In a carton gripper, this part links three things that move together: jaw, guide carriage and piston rod. Datum: the piston's axis.

- Jaw: lies on the outer face, held by four M8 screws on a 50 mm square.
- Carriage: a block 40 mm deep and 110 high on the inner face, centred 82 mm behind. It has four M8 threads, 12 mm before and behind that centre and 11 mm above and below. The M8 x 35 screws enter from the jaw's side, under the jaw.
- Two 25 mm guide rods pass through, 82 mm behind, 36 mm above and below.
- Piston rod coupling: a 20 mm neck, 9.3 mm long, that must float 1 mm sideways and slide freely. Its 27 mm hexagon head, 8 mm high, stays under the jaw.
- A valve's 8 mm plunger, 142 mm behind, must be pressed from this part's inner face. A wall stands at 157 mm.
- Worst case: piston 1,680 N inward, carton 1,275 N outward, 325 mm in front.
- 60 off annually.

The carton's push and the piston's pull bend this plate with 1,275 × 0.325 = 414 N m. It is 110 mm high and 20 mm thick. At the coupling's pocket, counting only the 70 mm beside it, the stress is about 89 MPa, well within 6061-T6. Aluminium keeps the moving jaw light.

Twenty millimetres also makes room for the coupling. A pocket 40 mm across and 11 deep hides its head and leaves a 9 mm web, so the 9.3 mm neck slides. A 22 mm hole gives the float.

The carriage screws are countersunk under the jaw. The front pair works hardest, at about 5.5 kN each, since only 32 mm separates it from the carriage's rear edge. The rods pass through 27 mm holes without touching.

A tongue 24 mm high reaches 150 mm back, past the plunger and 7 mm short of the wall.

The outline is laser-cut with 6 mm corners. Holes, threads and pocket are milled.

CAD program (build123d, mm):

```python
"""Jaw carrier. The piston's axis is at x = 20, y = 0; x runs backward, and z from the inner face (0) to the jaw's face (20)."""

from build123d import *

CLEAR = {3: 3.4, 4: 4.5, 5: 5.5, 6: 6.6, 8: 9, 10: 11, 12: 13.5, 16: 18}  # ISO 273 medium up to M12
COUNTERSINK = {5: 11.2, 8: 17.92}  # ISO 10642 heads
FRAME_FRONT = -20
JAW_SCREWS_X, JAW_SCREWS, ROD_CLEAR = 20, 50, 27
ROD_X, ROD_PITCH = 102, 72
BLOCK_H = 110
BLOCK_SCREWS = (24, 22)
CARRIER_T, CARRIER_BACK, NUT_POCKET = 20, 130, (40, 11)
TONGUE_X = 170
TONGUE_H = 24
COUPLING_HOLE = 22


def grid_of(dx, dy, x=0, y=0):
    return [(x + i * dx / 2, y + j * dy / 2) for i in (-1, 1) for j in (-1, 1)]


RODS = [(ROD_X, s * ROD_PITCH / 2) for s in (-1, 1)]
JAW_HOLES = grid_of(JAW_SCREWS, JAW_SCREWS, JAW_SCREWS_X)
BLOCK_HOLES = grid_of(*BLOCK_SCREWS, ROD_X)

with BuildPart() as p:
    with BuildSketch() as plan:
        with Locations((FRAME_FRONT, 0)):
            Rectangle(CARRIER_BACK - FRAME_FRONT, BLOCK_H, align=(Align.MIN, Align.CENTER))
            Rectangle(TONGUE_X - FRAME_FRONT, TONGUE_H, align=(Align.MIN, Align.CENTER))
        fillet(plan.vertices(), 6)
    extrude(amount=CARRIER_T)
    with Locations(*RODS):
        Hole(ROD_CLEAR / 2)
    with Locations(*JAW_HOLES):
        Hole(8 / 2)
    with Locations((JAW_SCREWS_X, 0, CARRIER_T)):
        CounterBoreHole(COUPLING_HOLE / 2, NUT_POCKET[0] / 2, NUT_POCKET[1])
    with Locations(*[(x, y, CARRIER_T) for x, y in BLOCK_HOLES]):
        CounterSinkHole(CLEAR[8] / 2, COUNTERSINK[8] / 2, counter_sink_angle=90)

result = p.part
```
